Seal the lid of a robot's connector box. Datum: the lid's centre, x and y in its plane.

The lid is flat steel, 4 mm thick, 218 mm in x and 298 mm in y, with 5 mm corners. Ten M6 screws pull it down at (101, ±45), (99, ±139), (8, ±139), (−79, ±139) and (−97, ±45), until it stands 0.8 mm above the box's machined rim. The box's mouth runs from x −86.6 to 88.6 and y ±128.6, with corners of about 10.6 mm. The rim's rear edge lies at x −106, so the lid overhangs it there by 3 mm.

Inside is clean air at 0.5 to 20 mbar above the booth; outside are overspray, wash-down and occasional solvent splashes. The box must reach IP67. Fitters open the lid for service, so the seal should come out in one piece and be cheap to replace. 400 a year, plus spares.

A flat ring cut from 1 mm NBR sheet suits a milled rim and a plain lid. Neither then needs a groove. Drawn down to 0.8 mm, the rubber is squeezed by a fifth.

Its outside follows the lid, 218 × 298 mm. The window is 176 × 258 mm, about 0.4 mm back from the mouth on every side before the lid is drawn down. Rubber keeps its volume: squeezed by the full fifth, a 20 mm band spreads to 25 mm, so a lip of about 2 mm can stand in the mouth. It touches nothing there. Outside, a lip of about 2.5 mm can stand out past the lid. The band is 20 to 22 mm wide.

The screws pass through the band in 6.6 mm holes. They also keep the gasket in line with the lid. At least 4.7 mm of rubber remains on either side of each hole, so the seal line runs round inside the screws without a break. The screws stand at most 96 mm apart.

NBR withstands oil and brief splashes; only its thin edge and the lip past the lid meet the booth, and at the rear a 3 mm strip of its underside, where the lid overhangs the rim. Long contact with strong solvents would swell it, so it counts as a service part.

CAD program (build123d, mm):

```python
"""Lid gasket, drawn in the robot base's frame: the lid's centre lies at x = -291, y = 0."""

import math
from build123d import *

CLEAR = {3: 3.4, 4: 4.5, 5: 5.5, 6: 6.6, 8: 9, 10: 11, 12: 13.5, 16: 18.5}
GASKET = 1


def polar(radius, angle, x=0, y=0):
    return (x + radius * math.cos(math.radians(angle)), y + radius * math.sin(math.radians(angle)))


def box_outline(u0, u1, v0, v1, r):
    return [(u1 - r, v0 + r, r), (u1 - r, v1 - r, r), (u0 + r, v1 - r, r), (u0 + r, v0 + r, r)]


def grown(outline, by):
    return [(u, v, r + by) for u, v, r in outline]


def both_sides(points):
    return [*points, *((u, -v, *rest) for u, v, *rest in reversed(points) if v)]


BOX_ROOM = box_outline(-381, -199, -132, 132, 14)
LID = box_outline(-400, -182, -149, 149, 5)
LID_SCREWS = both_sides([(-190, 45), (-192, 139), (-283, 139), (-370, 139), (-388, 45)])


def band(outline):
    """The face inside a band drawn counter-clockwise round circles; a negative radius is an inside corner."""
    if len(outline) == 1:
        return Face(Wire.make_circle(outline[0][2], Plane(origin=(*outline[0][:2], 0))))
    runs = []
    for (u, v, r), (p, q, s) in zip(outline, [*outline[1:], outline[0]]):
        out = math.degrees(math.atan2(q - v, p - u) - math.acos((r - s) / math.hypot(p - u, q - v)))
        runs.append((out, polar(r, out, u, v), polar(s, out, p, q)))
    edges = []
    for (u, v, r), (before, _, a), (after, b, c) in zip(outline, [runs[-1], *runs], runs):
        swept = (after - before) % 360 if r > 0 else -((before - after) % 360)
        edges += [Edge.make_three_point_arc(a, polar(r, before + swept / 2, u, v), b), Edge.make_line(b, c)]
    return Face(Wire(edges))


def flat_piece(face, thickness, *hole_sets, window=None):
    """A piece cut from sheet, on z = 0."""
    with BuildPart() as sheet:
        extrude(face, thickness, dir=(0, 0, 1))
        if window:
            extrude(window, thickness, dir=(0, 0, 1), mode=Mode.SUBTRACT)
        for diameter, points in hole_sets:
            with Locations(*points):
                Hole(diameter / 2)
    return sheet.part


result = flat_piece(band(LID), GASKET, (CLEAR[6], LID_SCREWS), window=band(grown(BOX_ROOM, -3)))
```
